- Need: 200,000 a year of one ear with a stub aerial, for both sides of a toy robot's head.
- Datum: the head's flat at x = 0, with x outward, y along the head's depth, z up. The head's halves meet at y = 0.
- Opening in that seam: 24.4 mm high, 2.0 mm thick.
- Inside: a rib of the front half, 1.4 mm in x and 12 in z, stands at x = -6.5. It crosses the seam, and the ear slides onto it before the rear half closes.
- On the left side a finger of another trim piece, 3.8 x 3 mm, must enter the ear's rim. It is centred at x = 2.1, z = -16.1 and lies between y = -12.8 and -5.
- A gate mark up to 0.6 mm high may stand on the flat at z = -15, by the seam.
- Load: 0.45 N m twist about x, 70 N pull.

The seam can hold the ear, so it needs no screw. A tongue 24.2 mm high, 1.9 thick and 10.5 long goes into the opening, and the rib passes through a window in it. Once the head is shut, the ear can't be pulled out.

Twist settles the tongue's size: 3 x 450 / (24.2 x 1.9²) = 15 MPa, which ABS takes. The tongue continues as a web across the hollow ear, so the torque reaches the outer walls. A 1.2 mm rib crosses the web.

The body is a stepped, faceted drum with a low pyramid, 17.5 mm deep in all. It is hollowed to walls of mostly 1.5 to 2 mm so that it sinks less. The aerial is solid, tapers from 4 to 3.1 mm in thickness and is rounded at its root. Sink marks can still show on it and over the web, which at 1.9 to 2.3 mm is thicker than the walls it meets.

A notch in the rim, 3.4 mm high, receives the finger. Turned half round for the right side, the same ear just leaves it empty. A small pocket clears the gate mark. Injection moulding needs one slide, for the window.

The part in FreeCAD (millimetres):

```python
"""Ear. Its rim lies on x = 0, and its tongue points into the head."""

import math

import FreeCAD as App
import Part
from FreeCAD import Vector

WALL = 2.0
SLIGHT = 0.7
CORNER_R, ROOT_R = 0.8, 0.5  # inside, where two walls meet and at the root of a rib
PLAY = 0.2
HEAD_FLAT = 51  # the ear's seat, in x from the head's middle, as are EAR_BLADE_X and BOOM_HOOK_AT
GATE_ROOM, HEAD_GATE_Z = 0.6, -15  # a pocket in the ear's web clears the gate mark on the head
EAR_BASE = [(7, -19.5), (14.5, -14), (17, 13), (8, 19)]  # (y, z)
EAR_DRUM = [(5, -13.7), (12.5, -10), (16.3, 12.6), (7.6, 18.4)]
EAR_POINT = [(0, -12), (9.5, -7), (12.5, 9), (0, 15)]
EAR_BASE_H, EAR_H, EAR_TIP = 9.3, 14, 17.5
AERIAL = [(0, 17.5), (6.2, 17.5), (4.8, 28), (0.3, 31), (-2.3, 31), (0, 22.5)]
AERIAL_T = 4
EAR_TONGUE, EAR_TONGUE_L, EAR_TONGUE_T, EAR_RIB = 24, 10.5, 2.0, 1.2
EAR_WALL, EAR_DRUM_WALL, EAR_HOLLOW = 1.5, 1.7, 14.2  # the last is the hollow's depth under the point
EAR_BLADE, EAR_BLADE_X = (1.4, 12), 44.5  # the rib of the head's front half that passes through the tongue
BOOM_HOOK, BOOM_HOOK_AT = (3.8, 3), (53.1, -16.1)  # size and (x, z) of the other trim piece's finger, which enters a notch in the ear's rim
BOOM_NECK_Y = -9.6  # the notch has its middle here


def slope(degrees):
    return math.tan(math.radians(degrees))


def flipped(points):
    return [(-x, y) for x, y in reversed(points)]


def both(half):
    """A whole outline from its right half."""
    return [*half, *(p for p in flipped(half) if p[0])]


def shifted(points, dx, dy):
    return [(x + dx, y + dy) for x, y in points]


def oblong(width, height, x=0, y=0):
    return shifted(both([(width / 2, -height / 2), (width / 2, height / 2)]), x, y)


def grown(points, by):
    """The outline with each side moved outward."""
    corners = [Vector(*p) for p in points]
    way = math.copysign(1, sum(a.cross(b).z for a, b in zip(corners, corners[1:] + corners[:1])))
    out = []
    for before, here, after in zip(corners[-1:] + corners, corners, corners[1:] + corners[:1]):
        m, n = (side.normalize().cross(Vector(0, 0, way)) for side in (here - before, after - here))
        moved = here + (m + n) * (by / (1 + m.dot(n)))
        out.append((moved.x, moved.y))
    return out


def rounded(points, x, radius=0):
    """A closed wire of a (y, z) outline at x; each corner takes the radius, or as much of it as its sides allow."""
    corners = [Vector(x, y, z) for y, z in points]
    if not radius:
        return Part.makePolygon([*corners, corners[0]])
    arcs = []
    for before, here, after in zip(corners[-1:] + corners, corners, corners[1:] + corners[:1]):
        a, b = before - here, after - here
        half = a.getAngle(b) / 2
        leg = min(radius / math.tan(half), 0.46 * a.Length, 0.46 * b.Length)
        a.normalize()
        b.normalize()
        middle = (a + b).normalize() * (leg * (1 - math.sin(half)) / math.cos(half))
        arcs.append((here + a * leg, here + middle, here + b * leg))
    edges = []
    for arc, following in zip(arcs, arcs[1:] + arcs[:1]):
        edges.append(Part.Arc(*arc).toShape())
        edges.append(Part.LineSegment(arc[2], following[0]).toShape())
    return Part.Wire(edges)


def prism(points, start, end, radius=0, draft=0):
    """The (y, z) outline, true to size at start and narrowing by the draft toward end, both in x."""
    if not draft:
        return Part.Face(rounded(points, start, radius)).extrude(Vector(end - start, 0, 0))
    inset = abs(end - start) * slope(draft)
    return Part.makeLoft([rounded(points, start, radius), rounded(grown(points, -inset), end, radius)], True, True)


def along_y(points, start, end):
    """A prism of an (x, z) outline, from one y to another."""
    corners = [Vector(x, start, z) for x, z in points]
    return Part.Face(Part.makePolygon([*corners, corners[0]])).extrude(Vector(0, end - start, 0))


def spots(edge):
    """The two ends and the middle of an edge."""
    first, last = edge.ParameterRange
    return [edge.valueAt(first + t * (last - first)) for t in (0, 0.5, 1)]


def is_level(edge, x):
    """Whether the whole edge lies at x."""
    return all(abs(p.x - x) < 1e-4 for p in spots(edge))


def eased(body, x):
    """The body with its edges at x rounded: a moulding's hollow."""
    return body.makeFillet(CORNER_R, [e for e in body.Edges if is_level(e, x)])


def ear_point(grow=0.0):
    """The pyramid on the ear's drum."""
    corners = [Vector(EAR_H - 0.5 + grow, y, z) for y, z in grown(both(EAR_POINT), grow)]
    tip = Vector(EAR_TIP + grow, 0, 0)
    faces = [Part.Face(Part.makePolygon([*corners, corners[0]]))]
    for a, b in zip(corners, corners[1:] + corners[:1]):
        faces.append(Part.Face(Part.makePolygon([a, b, tip, a])))
    return Part.makeSolid(Part.makeShell(faces))


def ear_pockets():
    """The four hollows between the web and the rib across it."""
    web, rib = (prism(oblong(*size), 0, EAR_TIP, 0, -SLIGHT) for size in ((EAR_TONGUE_T - 0.06, 50), (50, EAR_RIB)))
    base, drum = (
        eased(prism(grown(both(outline), -wall), 0, high - wall, 1.2, draft), high - wall)
        for outline, high, wall, draft in ((EAR_BASE, EAR_BASE_H, EAR_WALL, 2), (EAR_DRUM, EAR_H, EAR_DRUM_WALL, 3))
    )
    point = ear_point(-WALL).common(prism(oblong(50, 50), 0, EAR_HOLLOW))
    pockets = base.fuse(drum).fuse(point).removeSplitter().cut([web, rib])
    roots = []
    for edge in pockets.Edges:
        at_web = all(abs(p.y) < EAR_TONGUE_T for p in spots(edge))
        at_rib = all(abs(p.z) < EAR_TONGUE_T for p in spots(edge))
        if (at_web or at_rib) and not is_level(edge, 0):
            roots.append(edge)
    return pockets.makeFillet(ROOT_R, roots)


def ear_window(start, end):
    return along_y(grown(oblong(*EAR_BLADE, EAR_BLADE_X - HEAD_FLAT), 0.08), start, end)


def ear_notch():
    """The notch in the rim that slides over the other trim piece's finger."""
    (wide, high), (x, z) = BOOM_HOOK, BOOM_HOOK_AT
    return prism(oblong(12, high + 2 * PLAY, BOOM_NECK_Y, z), 0, x + wide / 2 + PLAY - HEAD_FLAT, 0, SLIGHT)


ear = prism(both(EAR_BASE), 0, EAR_BASE_H, 1, 2)
ear = ear.fuse(prism(both(EAR_DRUM), 0, EAR_H, 1, 2))
ear = ear.fuse(ear_point())
aerial = along_y(AERIAL, -AERIAL_T, AERIAL_T).common(prism(oblong(AERIAL_T, 80), -2.4, 7, 0, 3))
ear = ear.fuse(aerial).removeSplitter()
aerial_root = [
    e for e in ear.Edges
    if all(abs(v.Y) < AERIAL_T and abs(v.Z - EAR_BASE[-1][1]) < 0.5 for v in e.Vertexes)
    and 1 < e.CenterOfMass.x < AERIAL[1][0]
]
ear = ear.makeFillet(CORNER_R, aerial_root)
gate = prism(oblong(2 * EAR_TONGUE_T, 4, 0, HEAD_GATE_Z), -1, GATE_ROOM)
ear = ear.cut([ear_pockets(), ear_notch(), gate])
tongue = prism(oblong(EAR_TONGUE_T - 0.1, EAR_TONGUE + 0.2), 0.5, -EAR_TONGUE_L, 0, SLIGHT)
ear = ear.fuse(tongue).removeSplitter()
ear = ear.cut(ear_window(-2, 2))

result = ear
Part.show(result)
```
